- Four of these run lengthwise in the stand of a palletizing robot. Two carry the plate under the robot and two tie the legs.
- Each fits between members whose facing sides are 1,450 mm apart, and is welded to them.
- The plate is welded to the inner two and is 24 mm thick under the robot. Its underside is 900 mm above the floor. A conveyor passes below, so nothing may hang lower than 720 mm.
- The inner two lie 310 mm either side of the robot's axis. Cross members join them 310 mm either side of mid-length. In line with these, short members join each inner one to the outer one beside it.
- Worst load in work, on an inner beam: 6.3 kN of weight plus 14.5 kN from a 9 kN m overturning moment, shared between the two cross members. It comes and goes with every swing.
- Indoors, oily floor, painted with the stand.
- 1,200 a year.

The load reverses from beam to beam as the robot swings, so the welds set the stress, not the yield point. Half of 20.8 kN acts 415 mm from each end and gives 4.3 kN m. With the arm on the other side, the beam is lifted with 14.5 − 6.3 = 8.2 kN, so the load changes by 29 kN and the moment by 6.0 kN m.

A 100 × 100 × 5 mm square tube has a section modulus of about 55 cm³ and sees 79 MPa at the peak, even if the welded plate above takes no share. Alone, it would also see a change of 109 MPa at every swing, and its welds stand only about 45 MPa over many millions of swings. So it needs its neighbours. The short members and the outer beams take roughly half of the change off it, and a 300 mm strip of the plate raises the modulus at the tube's underside to about 88 cm³, which leaves about 34 MPa. An 80 × 80 × 4 mm tube would still see about 60 MPa, too much for welds loaded at every swing. The outer beams have no plate above them, but lie 650 mm from the robot's axis. There a change of 14.5 × 310 / 650 = 6.9 kN balances the half taken off an inner beam, and gives 1.4 kN m and about 26 MPa. The 100 mm depth leaves 800 mm clear above the floor.

Square tube also resists the twist from the cross members, and its flat sides let the neighbours butt against it without shaped ends. It is S235, which welds easily, sawn square to 1,450 mm. One length serves all four places, although the outer two carry less. There are no holes to drill.

CAD program (CadQuery, mm):

```python
"""Long beam, drawn upright along Z with the origin at mid-length; in the stand it lies level."""

import cadquery as cq

TABLE_L, TUBE, TUBE_WALL, TUBE_R = 1650, 100, 5, 8
length = TABLE_L - 2 * TUBE

bore = (
    cq.Workplane("XY")
    .box(TUBE - 2 * TUBE_WALL, TUBE - 2 * TUBE_WALL, length)
    .edges("|Z")
    .fillet(TUBE_R - TUBE_WALL)
)
tube = cq.Workplane("XY").box(TUBE, TUBE, length).edges("|Z").fillet(TUBE_R).cut(bore)

result = tube
```
